- Closes the top of a 150 g combat robot's body, over battery and wiring. It comes off between bouts.
- The body is 108 × 54 in plan, with walls 1.2 thick. Where the wheel motors are screwed on, from 2.3 to 16.7 behind the front, the side walls are 1.6 thick right to the top, the extra on the inside. Its front wall is hollowed to a radius of 83 about a point 78 ahead of it on the centre line, and blended into the flats at radius 15.
- An opening for leads, about 10 wide and rounded out to 16 at the top edge, breaks the front wall in the middle.
- Four corner posts take 2.2 mm screws, 2.3 in from both edges.
- Wiring comes to 0.6 below the top of the walls.
- A weapon bar sweeps a radius of 76.1 about the same point, from 1.6 above the walls.
- Blows from other robots push the thin walls inward.
- Every gram counts. One a year.

The lid has to stiffen thin walls and weigh little. PA12, powder printed top face down, makes the recess and lips in one piece without a tool.

The outline follows the body, hollow included, because a 2 mm lid reaches 0.4 into the bar's height. That keeps 6.9 between them.

The rim and the pads over the posts are 2 thick. Inside, a recess leaves a 0.8 skin, which saves about 4,900 mm² × 1.2 mm of nylon, nearly 6 g, and gives the wiring more height.

Lips 0.8 thick and 1.4 deep hang inside the walls with 0.3 play. They locate the lid and back the walls against an inward blow. They stop short of the corner posts and leave an 11 gap at the lead opening. The side lips also end 1.3 short of the thicker wall at the motors, which they would foul by 0.1. Their outer edges are chamfered so that the lid drops in.

All four corners have 2.4 holes. Two screws in opposite corners are enough, and the other pair is there when the first threads wear.

The part in build123d (millimetres):

```python
"""Lid."""

from build123d import *

BOX_W = 108
BOX_D = 54
WALL = 1.2
SWEEP_R, BLEND_R = 83, 15  # hollow in the front wall, about the weapon axis, and its blend into the flats
SLOT_TOP = 11
LID_T = 2
LIP_T, LIP_H, LIP_PLAY, LIP_LONG, LIP_SHORT = 0.8, 1.4, 0.3, 94, 18  # lips that locate the lid and back the top of each wall
LID_SKIN, LID_RIM = 0.8, WALL + LIP_PLAY + LIP_T  # the lid is recessed inside
CLEAR_D, LID_INSET = 2.4, 2.3
LID_NOTCH_W, LID_NOTCH_D = 1.2, 3
LID_HOLES = [(side * (BOX_W / 2 - LID_INSET), y) for side in (1, -1) for y in (LID_INSET, BOX_D - LID_INSET)]
LID_PAD_R = 3.9
LEAD_IN = 0.3
WEAPON_Y = -78


def box_outline(wall=0):
    """The box's plan, or the room inside a wall of that thickness."""
    with BuildSketch() as outline:
        with Locations((0, BOX_D / 2)):
            Rectangle(BOX_W - 2 * wall, BOX_D - 2 * wall)
        with Locations((0, WEAPON_Y)):
            Circle(SWEEP_R + wall, mode=Mode.SUBTRACT)
        fillet(outline.vertices().sort_by_distance((0, 0))[:2], BLEND_R - wall)
    return outline.sketch


outline, inside, lip = box_outline(), box_outline(LID_RIM), box_outline(WALL + LIP_PLAY)
notch_at = (0, WEAPON_Y + SWEEP_R)
with BuildPart() as lid:
    extrude(outline, LID_T)
    with BuildSketch():
        add(inside)
        with Locations(*LID_HOLES, notch_at):
            Circle(LID_PAD_R, mode=Mode.SUBTRACT)
    extrude(amount=LID_T - LID_SKIN, mode=Mode.SUBTRACT)
    with BuildSketch():
        with Locations(*LID_HOLES):
            Circle(CLEAR_D / 2)
        with Locations(notch_at):
            SlotOverall(2 * LID_NOTCH_D, LID_NOTCH_W, rotation=90)
    extrude(amount=LID_T, mode=Mode.SUBTRACT)
    with BuildSketch():
        with Locations((0, BOX_D / 2)):
            Rectangle(LIP_LONG, BOX_D)
            Rectangle(BOX_W, LIP_SHORT)
        add(lip, mode=Mode.INTERSECT)
        add(inside, mode=Mode.SUBTRACT)
        with Locations(notch_at):
            Rectangle(SLOT_TOP, SLOT_TOP, mode=Mode.SUBTRACT)
    extrude(amount=-LIP_H)
    tips = [e for e in lid.edges().group_by(Axis.Z)[0] if e.length > 2 * LIP_T]
    chamfer([e for e in tips if not inside.is_inside((e.center().X, e.center().Y, 0))], LEAD_IN)

result = lid.part
```
